Six 35 mm pins in a grapple's jaws must neither turn nor fall out. Design the keeper that is welded to each pin's top end: 360 a year.

It lies flat on the jaw's side plate, which has a tapped M10 hole 38 mm from the pin's axis. Friction in the eye can try to turn the pin with about 190 N m (110 kN, a coefficient of 0.1, 17.5 mm radius). Pin and keeper go in together from above. In four of the six places they drop through a slot in a frame plate, which leaves a radius of 26 mm round the pin's axis and 14 mm round the screw's. The screw must come out with a normal socket after years of mud and rain.

What holds the pin is a small lever: 190 N m at 38 mm puts 5 kN on the screw, which an M10 takes easily. The keeper can therefore be a flat plate, laser-cut from 6.35 mm S355. That welds easily, but the pin is of quenched and tempered 42CrMo4, which can crack beside a weld that is made cold. So the pin's end is preheated to about 250 °C, and the joint cools slowly under a blanket.

Its outline is two rounds joined by straight tangents. The one at the pin has a radius of 24 mm, which leaves about 6.5 mm of metal round the hole for the weld. The one at the screw has a radius of 12 mm. Both pass the frame's slot with 2 mm to spare all round.

The pin's hole is 35.1 mm, which centres the pin. It doesn't hold it square: the pin measures 34.9 mm, and in so thin a plate it can lean by over 1.5°, so a jig holds the two square while they are welded. The screw's hole is 11 mm, as the 1 mm of play takes up small errors in the tapped hole's place. All six are alike, and lie on the outside of the plate, where a socket reaches the screw.

The model, in CadQuery:

```python
"""Crank flag."""

import math
import cadquery as cq

T6 = 6.35
SEAM = 0.1  # root gap where a cut edge meets a curved or folded face
M10 = 10
CLEAR = 1


def polar(r, angle, about=(0, 0)):
    return about[0] + r * math.cos(math.radians(angle)), about[1] + r * math.sin(math.radians(angle))


CRANK_PIN = 35
FLAG_SCREW = M10
CRANK_FLAG = (CRANK_PIN, 24, 38, 12, T6, FLAG_SCREW)


def flag_outline(head, reach, tail):
    """The flag's outline, anticlockwise: tangent lines between the round head and the round tail."""
    end = (reach, 0)
    touch = math.degrees(math.acos((head - tail) / reach))
    return (
        cq.Workplane("XY")
        .moveTo(*polar(head, -touch))
        .lineTo(*polar(tail, -touch, end))
        .threePointArc(polar(tail, 0, end), polar(tail, touch, end))
        .lineTo(*polar(head, touch))
        .threePointArc(polar(head, 180), polar(head, -touch))
        .close()
    )


pin, head, reach, tail, t, screw = CRANK_FLAG

result = (
    flag_outline(head, reach, tail)
    .moveTo(0, 0)
    .circle((pin + SEAM) / 2)
    .moveTo(reach, 0)
    .circle((screw + CLEAR) / 2)
    .extrude(t)
)
```
